Behind the dome of an underwater vehicle, a small camera tilts by 45° up and down. This part holds its pivot, its servo and two cable sockets. Datum: middle of the tilt axis; x to port, y aft, z up.
- Flange end at y = 31: 72 mm bore, four M3 on a 79 mm circle at 45°. The tube behind has a 90 mm bore.
- Camera cradle: 28.4 mm wide, centred; 3 mm pivot pin to starboard.
- Servo to port: body 23.5 × 8 mm, from y = −4.5, shaft on the axis; 2.2 mm screws at y = −7 and 21.5. Its wires leave the aft end at x = 26.5. Peak 0.25 N m.
- Horn screw at y = 15, reached by a key from starboard.
- Sockets: 10 × 6 mm, mouths facing aft at (±24, 68, 17), with wires at their front ends.
- Aft of y = 41, stay within 39.5 mm of the axis of the tube.
- Dry inside; 12 a year.

The flange is the only firm place near the lens, so everything grows from a 4 mm plate screwed to it. A shallow ring enters the 72 mm bore with 0.2 mm all round and centres the tilt axis.

Two arms, 6 mm thick, reach forward with 29 mm between them: 0.3 mm of play on each side of the cradle. They taper from 24 to 16 mm in height. The port arm has a window for the servo, whose screws bite straight into the plastic. The starboard arm has the pivot's hole, and a 4.5 mm hole that lets the key through to the horn's screw.

A 26 × 44 mm opening in the plate passes the camera's wires, and a 7 mm hole beside the port arm passes the servo's. The sockets sit in two sleeves behind it, open inboard and below for their tails, and stay within 38.0 mm of the axis. The sleeves have 0.3 mm of play and no stop, so the sockets are glued in; so is the pivot pin, in the starboard arm's 3.3 mm hole.

So many small walls in different directions suit powder printing. PA12 easily bears 0.25 N m.

CAD program (FreeCAD, mm):

```python
"""Camera mount."""

import math
import FreeCAD as App
import Part
from FreeCAD import Vector

PLAY = 0.3                          # across a printed seat
CLEAR = {2: 2.4, 2.5: 2.9, 3: 3.4, 4: 4.5, 5: 5.5, 6: 6.6, 8: 9}
CAMERA_FRONT = -276
COLLAR = 12
SPIGOT = 28
FLANGE_BORE = 72
LIP_PCD = 79
LIP_ANGLES = (45, 135, 225, 315)
X, Y = Vector(1, 0, 0), Vector(0, 1, 0)


def polar(r, angle):
    return r * math.cos(math.radians(angle)), r * math.sin(math.radians(angle))


LIP_HOLES = [polar(LIP_PCD / 2, a) for a in LIP_ANGLES]
FLANGE_L = COLLAR + SPIGOT
NOSE_PLUG = (10, 6, 8, 5)
NOSE_SOCKET_L = 10
GUIDE_D = 89.4
TILT_Y = CAMERA_FRONT + 9
CAMERA_SIZE = (22, 14)
CRADLE_T = 3
CRADLE_GAP = 0.3
ARM_X = CAMERA_SIZE[0] / 2 + 0.2 + CRADLE_T + CRADLE_GAP
ARM_T_MOUNT, SERVO_BODY, SERVO_SCREWS, MOUNT_T = 6, (17, 23.5, 8), (-7, 21.5), 4
MOUNT_FACE = CAMERA_FRONT + FLANGE_L - TILT_Y
SERVO_NOSE = 4.5
PIVOT_D = 3
HORN_L = 15
HOLDER_X, HOLDER_Y, HOLDER_Z, HOLDER_WALL = 24, 68, 17, 2   # mouths of the camera's socket, to starboard, and of the servo's
NOSE_MOUTHS = [Vector(s * HOLDER_X, HOLDER_Y, HOLDER_Z) for s in (-1, 1)]

mount = Part.makeCylinder(GUIDE_D / 2 - 0.5, MOUNT_T, Vector(0, MOUNT_FACE, 0), Y)
window_w = 2 * ARM_X - 3
window = Part.makeBox(window_w, MOUNT_T, 44, Vector(-window_w / 2, MOUNT_FACE, -22))
window = window.makeFillet(6, [e for e in window.Edges
                               if abs(e.CenterOfMass.y - MOUNT_FACE - MOUNT_T / 2) < 0.01])
openings = [window, Part.makeCylinder(3.5, MOUNT_T, Vector(ARM_X + ARM_T_MOUNT + 6, MOUNT_FACE, 0), Y)]
for x, z in LIP_HOLES:
    openings.append(Part.makeCylinder(CLEAR[3] / 2, MOUNT_T, Vector(x, MOUNT_FACE, z), Y))
mount = mount.cut(openings)

# pilot in the flange's bore
pilot = Part.makeCylinder(FLANGE_BORE / 2 - 0.2, 2, Vector(0, MOUNT_FACE - 2, 0), Y)
pilot = pilot.cut(Part.makeCylinder(FLANGE_BORE / 2 - 2.2, 2, Vector(0, MOUNT_FACE - 2, 0), Y))

arms = []
for x in (ARM_X, -ARM_X - ARM_T_MOUNT):
    points = [(-11, -8), (MOUNT_FACE, -12), (MOUNT_FACE, 12), (-11, 8), (-11, -8)]
    profile = Part.makePolygon([Vector(x, y, z) for y, z in points])
    arm = Part.Face(profile).extrude(Vector(ARM_T_MOUNT, 0, 0))
    tip = [e for e in arm.Edges
           if abs(e.CenterOfMass.y + 11) < 0.01 and abs(e.CenterOfMass.z) > 7.9]
    arms.append(arm.makeFillet(5, tip))
mount = mount.multiFuse([pilot] + arms).removeSplitter()

cuts = [Part.makeBox(ARM_T_MOUNT, SERVO_BODY[1] + 0.4, SERVO_BODY[2] + 0.4,
                     Vector(ARM_X, -SERVO_NOSE - 0.2, -(SERVO_BODY[2] + 0.4) / 2))]
for y in SERVO_SCREWS:
    cuts.append(Part.makeCylinder(1.8 / 2, ARM_T_MOUNT, Vector(ARM_X, y, 0), X))
cuts.append(Part.makeCylinder((PIVOT_D + PLAY) / 2, ARM_T_MOUNT, Vector(-ARM_X - ARM_T_MOUNT, 0, 0), X))
# lets the key through to the horn's screw
cuts.append(Part.makeCylinder(4.5 / 2, ARM_T_MOUNT, Vector(-ARM_X - ARM_T_MOUNT, HORN_L, 0), X))
mount = mount.cut(cuts)

(width, height), reach = NOSE_PLUG[:2], HOLDER_Y - MOUNT_FACE - MOUNT_T
holders = []
for s, mouth in zip((-1, 1), NOSE_MOUTHS):   # holders for the two sockets, open inboard and below for their tails
    outer_w, outer_h = width + 2 * HOLDER_WALL, height + 2 * HOLDER_WALL
    inner_w, inner_h = width + PLAY, height + PLAY
    holder = Part.makeBox(outer_w, reach, outer_h, mouth + Vector(-outer_w / 2, -reach, -outer_h / 2))
    socket = Part.makeBox(inner_w, reach, inner_h, mouth + Vector(-inner_w / 2, -reach, -inner_h / 2))
    tail_x = inner_w / 2 - 2 * width if s > 0 else -inner_w / 2
    tail = Part.makeBox(2 * width, reach - NOSE_SOCKET_L, 2 * height,
                        mouth + Vector(tail_x, -reach, inner_h / 2 - 2 * height))
    holders.append(holder.cut(socket).cut(tail))

result = mount.multiFuse(holders).removeSplitter()
Part.show(result)
```
